A tool rack stands on two posts beside a robot and is bolted to the robot's frame. That frame is levelled with screws, so the rack's posts may end up to 15 mm above the floor. Each post needs a foot that makes up the difference.

Post: square steel tube, 100 x 100 mm, standing upright on the foot and joined to it for good.

Requirements:
- adjustable from 0 to 15 mm, then locked, with the post already in place and ordinary hand tools;
- load: half the rack's weight, 0.5 kN, and as much again when the robot presses on a tool;
- the side toward the robot stays nearly flush with the post, because the arm works there; at most 10 mm may stand out;
- on the far side there is free floor;
- dust and spray water;
- 80 a year.

I use a plate with a tongue to the far side, where a jack screw can be reached from above. It is cut by laser from 12 mm S235, 176 x 110 mm.

The post stands 6 mm from the robot-side edge and 5 mm from the two flanks, which is room for a weld and stays within the 10 mm. The tongue runs 70 mm beyond the post. Its M16 thread lies 35 mm from the post's face, so a 24 mm lock nut turns freely.

Twelve millimetres of plate gives the thread three quarters of its diameter, enough for 1 kN. The bending moment at the post is 1 kN x 35 mm = 35 N m, about 13 MPa. The thread of an M16 x 50 screw may end three pitches, 6 mm, short of its head, so it has 50 - 6 - 12 - 15 = 17 mm of travel above its nut, more than the 15 asked for. The corners are rounded by 6 mm, for shins and paint.

The part in build123d (millimetres):

```python
"""Rack foot."""

import math
from dataclasses import dataclass
from functools import cache
from build123d import *

CUT = Mode.SUBTRACT
PITCH = {3: 0.5, 4: 0.7, 5: 0.8, 6: 1, 8: 1.25, 10: 1.5, 12: 1.75, 16: 2, 18: 1, 20: 2.5, 22: 1, 24: 3}
FINE = 1.5  # pitch of fine threads
CORE = {3: 2.5, 4: 3.3, 5: 4.2, 6: 5, 8: 6.8, 10: 8.5, 12: 10.2, 16: 14, 20: 17.5, 24: 21}


def up(z, x=0.0, y=0.0, x_dir=(1, 0, 0)):
    return Plane((x, y, z), x_dir, (0, 0, 1))


def spots(on, points, lift=0.0):
    return [on.location * Pos(x, y, lift) for x, y in points]


def rounded(points, r=0.0):
    """A polygon with corners of radius r, or of a point's own third number."""
    face = Face(Wire.make_polygon([(p[0], p[1], 0) for p in points]))
    for p in points:
        if radius := p[2] if len(p) > 2 else r:
            face = face.fillet_2d(radius, [min(face.vertices(), key=lambda v: math.dist((v.X, v.Y), p[:2]))])
    return face


@dataclass
class Holes:
    """Drilled, reamed or tapped holes that go into a work plane."""
    on: Plane
    at: list
    d: float
    depth: float
    kind: str = "drill"
    through: bool = True
    above: float = 0.0  # how far a curved or raw face may rise over the plane
    fine: bool = False

    @property
    def pitch(self):
        return FINE if self.fine else PITCH[self.d]

    @property
    def core(self):
        return self.d if self.kind != "tap" else self.d - FINE if self.fine else CORE[self.d]

    @property
    def drilled(self):
        return self.depth + (2.5 * self.pitch if self.kind == "tap" and not self.through else 0)

    def solids(self):
        core = self.core
        under = [(0, -self.depth)] if self.through else [(core / 2, -self.depth), (core / 2, -self.drilled), (0, -self.drilled - 0.3 * core)]
        profile = list(dict.fromkeys([(0, self.above), (self.d / 2, self.above), (self.d / 2, -self.depth), *under]))
        hole = Solid.revolve(rounded(profile).moved(Rot(90, 0, 0)), 360, Axis.Z)
        return [hole.moved(place) for place in spots(self.on, self.at)]


def machine(features):
    """Cuts a piece's faces, seats and holes, one after the other."""
    for feature in features:
        add(feature.solids(), mode=CUT)


def tapped(on, at, d, depth, through=False, above=0.0, fine=False):
    return Holes(on, at, d, depth, "tap", through, above, fine)


@dataclass(frozen=True)
class Plate:
    """A laser-cut plate from z = 0 up. outline: corners, or a diameter. cut: (diameter, places) of the holes cut with it."""
    outline: object
    thick: float
    cut: tuple = ()

    def face(self):
        rim = rounded(self.outline).outer_wire() if isinstance(self.outline, list) else Wire.make_circle(self.outline / 2)
        return Face(rim, [Wire.make_circle(d / 2, up(0, x, y)) for d, at in self.cut for x, y in at])


def plate(p, holes=()):
    with BuildPart() as part:
        extrude(p.face(), p.thick, (0, 0, 1))
        machine(holes)
    return part.part


RACK_FOOT_T = 12
RACK_FOOT = Plate([(-120, -55, 6), (56, -55, 6), (56, 55, 6), (-120, 55, 6)], RACK_FOOT_T)
RACK_FOOT_HOLES = [tapped(up(RACK_FOOT_T), [(-85, 0)], 16, RACK_FOOT_T, True)]


@cache
def make_rack_foot():
    return plate(RACK_FOOT, RACK_FOOT_HOLES)


result = make_rack_foot()
```
